Two upright steel plates carry a small oven in a bench instrument. They are stiff sideways but would lean fore and aft; this part stops that. Couriers may lay the instrument on its back, and then the oven's 10 kg pull with 100 N at the plates' top, 194 mm above the floor.

The plates' inner faces are 294 mm apart and their left edges are in line. Each has two 3.4 mm holes for M3 screws, 12 mm in from that edge, 37 and 157 mm above the floor, reached from outside only. A window in each plate starts 25 mm in from the edge. Lips close off the lowest and highest 1.5 mm. You have 10 mm outside the edge line and 24 mm inside it.

A motor's and a sensor's leads run along the inner side on two push-in ties, which need 4.8 mm holes 46.5 and 166.5 mm behind the front plate's inner face, 102 mm up. We need 500 a year.

The job is to keep a rectangle from leaning, so a shear panel between the plates does it with little metal. It is 1.5 mm DC01 steel, laser-cut, folded and zinc plated; 500 a year don't justify a press tool.

The web is 294 mm long and 150 high, which covers both rows of holes and stays clear of the lips. A 20 mm flange at each end lies flat on its plate, inside the 25 mm strip beside the window. Since screws enter from outside, the flanges carry M3 clinch nuts in 4.2 mm holes; with plain flanges the part couldn't be screwed on. Each flange has two, 12 mm in from the edge line, 37 and 157 mm above the floor.

Each plate takes 50 N, so a screw pulls 50 × 194/120 = 81 N. It acts 9 mm from the bend; over some 30 mm of flange the stress is 81 × 9/(30 × 1.5²/6) = 65 MPa, which mild steel carries. The two tie holes are cut in the web with the outline.

CAD program (FreeCAD, mm):

```python
"""Oven brace, drawn where it stands in the instrument: the floor is at z = 23, the plates' left edges at x = -58.5, the front plate's inner face at y = 123.5; y runs to the rear."""

import FreeCAD as App
import Part
from FreeCAD import Vector

RIGHT, LEFT, REAR, FRONT = Vector(1, 0, 0), Vector(-1, 0, 0), Vector(0, 1, 0), Vector(0, -1, 0)
SHEET = 1.5
PLATE = 3
SHELF_X, SHELF_Y = (-94, 197), (122, 419)
LEG_HALF, LEG_LIP = 110, 20
LEG_X = sum(SHELF_X) / 2
BRACE_X = LEG_X - LEG_HALF
BRACE_Z = (45, 195)

TIE_HOLE = 4.8
BRACE_TIES = [Vector(BRACE_X + SHEET, y, 125) for y in (170, 290)]
NUT_PLACES = [(Vector(BRACE_X + 12, y, sum(BRACE_Z) / 2 + rise), way)  # on the flanges' inner faces, in line with the plates' screw holes
              for y, way in ((SHELF_Y[0] + 2 * SHEET, REAR), (SHELF_Y[1] - 2 * SHEET, FRONT)) for rise in (-60, 60)]
CLINCH_HOLE = 4.2


def slab(x, y, z, r):
    """A box with its two upright edges on the left rounded."""
    box = Part.makeBox(x[1] - x[0], y[1] - y[0], z[1] - z[0], Vector(x[0], y[0], z[0]))
    edges = [e for e in box.Edges
             if abs(e.CenterOfMass.x - x[0]) < 1e-6 and abs(e.CenterOfMass.z - sum(z) / 2) < 1e-6]
    return box.makeFillet(r, edges)


def nut_holes():
    """Holes for the self-clinching nuts that this sheet carries."""
    length = 2 * PLATE + 1
    return [Part.makeCylinder(CLINCH_HOLE / 2, length, place - way * (length / 2), way) for place, way in NUT_PLACES]


def tie_holes():
    """Holes for the pegs of the cable ties that this copy carries."""
    return [Part.makeCylinder(TIE_HOLE / 2, PLATE, place, LEFT) for place in BRACE_TIES]


# the web with its two flanges, bent with an inside radius of SHEET
front, rear = SHELF_Y[0] + SHEET, SHELF_Y[1] - SHEET
outside = slab((BRACE_X, BRACE_X + LEG_LIP), (front, rear), BRACE_Z, 2 * SHEET)
inside = slab((BRACE_X + SHEET, BRACE_X + LEG_LIP + 1), (front + SHEET, rear - SHELF_Y[0] * 0 - SHEET),
              (BRACE_Z[0] - 1, BRACE_Z[1] + 1), SHEET)
brace = outside.cut(inside)

result = brace.cut(nut_holes() + tie_holes()).removeSplitter()
Part.show(result)
```
